A roller chain drives each track axle of a robot and needs an oil-tight case on the hull's flat side wall. Depths count from that wall; a 2 mm gasket lies on it.

- Axle and drive shaft are 301.6 mm apart; the drive shaft lies 37° up from the axle. The chain sweeps 52.7 mm round each, its middle 16 from the wall. Wheel hubs end at 26.
- A 45 × 62 × 7 lip seal must run true on the axle.
- Each strand has a shoe at mid-length, 60 long, 14 high and 20 wide, set by an M8 screw from outside.
- Oil filling, level, drain and breather: M12 x 1.5.
- A wheel disc turns 38 from the wall round the axle. A belt passes 84 mm from the line through both shafts, its near edge 28 from the wall.

It stands in water up to 35 mm above the axle. The robot has one per side, mirrored positions: 80 a year.

A flat case is quick to mill from 6061-T6 plate: two set-ups for its faces, and more for the holes in its rim. The cavity has a radius of 56 mm round both shafts, 3.3 clear of the chain, and its floor clears the hubs by 1 mm.

The rim is 11 mm thick. It takes eleven M5 screws along its middle and gives the M12 x 1.5 ports seven turns of thread. At mid-length it bulges 16 mm to each side for the shoes, and stays 1 mm inside the belt's limit. The lower shoe's screw enters 24.5 mm above the axle, so up to 10.5 mm under water, where a plain thread alone would leak. Both shoes' screws are therefore set in non-hardening thread sealant. At each adjustment fresh sealant is brushed on the thread outside the rim, and the screw carries it in as it is turned; it isn't drawn right out, which would leave the shoe loose in the case.

The seal sits in a 6 mm boss whose face is 36 from the wall, 2 short of the disc. Two dowel holes, 7 deep, centre it on the axle.

The outline and ports are symmetrical about the chain's line. On either side of the robot one port by the axle lies low as the drain and the other at axle height as the level, so one part fits both. The breather is at the top end.

CAD program (CadQuery, mm):

```python
"""Chain case. The origin is on the axle, x points to the drive shaft, and z = 0 is the gasket face, 2 mm from the hull's wall."""

from math import cos, radians, sin
import cadquery as cq

TUB_HALF = 205
TUB_WALL = 5
TUB_OUT = TUB_HALF + TUB_WALL
GASKET = 2
DOWEL_D = 4
SHORT_DOWEL = 12
CHAIN_PITCH = 15.875
CHAIN_SPAN = 19
CHAIN_CENTRES = CHAIN_SPAN * CHAIN_PITCH
CHAIN_WHEEL_X = 210
CHAIN_LINE = 16
CASE_R, CASE_ROOM, CASE_H, CASE_FLOOR, CASE_SCREW, CASE_HOLE = 67, 56, 28, 3, 61.5, 52
CASE_BULGE = 16
OIL_PLUGS = (147, -147)
AXLE_SEAL = (45, 62, 7)
SEAL_BOSS = (74, 6)
CASE_CHAIN_LINE = CHAIN_WHEEL_X + CHAIN_LINE - TUB_OUT - GASKET
CLEAR = {3: 3.4, 4: 4.5, 5: 5.5, 6: 6.6, 8: 9, 10: 11, 12: 13, 16: 17}
PRESS = 0.02


def polar(r, angle, about=(0, 0)):
    return about[0] + r * cos(radians(angle)), about[1] + r * sin(radians(angle))


def blind_hole(d, depth):
    """A plain hole that ends in the drill's point."""
    return (
        cq.Workplane("XZ")
        .polyline([(0, 0), (d / 2, 0), (d / 2, depth), (0, depth + 0.3 * d)])
        .close()
        .revolve(360, (0, 0), (0, 1))
    )


CASE_SIDE_SCREWS, CASE_DOWELS = ([(x, way * (CASE_SCREW + CASE_BULGE * (1 - abs(2 * x / CHAIN_CENTRES - 1)))) for x in places for way in (-1, 1)] for places in ((0, 85, 200, CHAIN_CENTRES), (42,)))
CASE_SCREWS = [(-CASE_SCREW, 0), *CASE_SIDE_SCREWS, *[polar(CASE_SCREW, angle, (CHAIN_CENTRES, 0)) for angle in (-30, 30)]]


def case_outline(r):
    """Round both chain wheels, and wider between them for the shoes."""
    return (
        cq.Workplane("XY")
        .polyline([(0, 0), (CHAIN_CENTRES / 2, -CASE_BULGE), (CHAIN_CENTRES, 0), (CHAIN_CENTRES / 2, CASE_BULGE)])
        .close()
        .offset2D(r)
    )


SHOE_WAYS = [cq.Plane((CHAIN_CENTRES / 2, 0, CASE_CHAIN_LINE), (way, 0, 0), (0, way, 0)) for way in (-1, 1)]
OIL_PORTS = [cq.Plane((*polar(CASE_R, angle), CASE_CHAIN_LINE), (0, 0, 1), (*polar(1, angle), 0)) for angle in OIL_PLUGS]
BREATHER_PORT = cq.Plane((CHAIN_CENTRES + CASE_R, 0, CASE_CHAIN_LINE), (0, 1, 0), (1, 0, 0))

case = (
    case_outline(CASE_R).extrude(CASE_H)
    .cut(case_outline(CASE_ROOM).extrude(CASE_H - CASE_FLOOR))
    .union(cq.Workplane("XY", origin=(0, 0, CASE_H)).circle(SEAL_BOSS[0] / 2).extrude(SEAL_BOSS[1]))
    .faces(">Z").workplane(origin=(0, 0, 0))
    .cboreHole(CASE_HOLE, AXLE_SEAL[1], AXLE_SEAL[2])
)
for x, y in CASE_DOWELS:  # they centre the seal on the shaft
    case = case.cut(blind_hole(DOWEL_D + PRESS, SHORT_DOWEL - TUB_WALL).translate((x, y, 0)))
case = case.cut(cq.Workplane("XY").pushPoints(CASE_SCREWS).circle(CLEAR[5] / 2).extrude(CASE_H))
for way in SHOE_WAYS:  # the shoes' screws go in with thread sealant, since the lower one can stand under water
    case = case.cut(cq.Workplane(way).workplane(offset=CASE_R + CASE_BULGE).circle(8 / 2).extrude(-13))
for port in (*OIL_PORTS, BREATHER_PORT):
    case = case.cut(cq.Workplane(port).circle(12 / 2).extrude(-13))

result = case
```
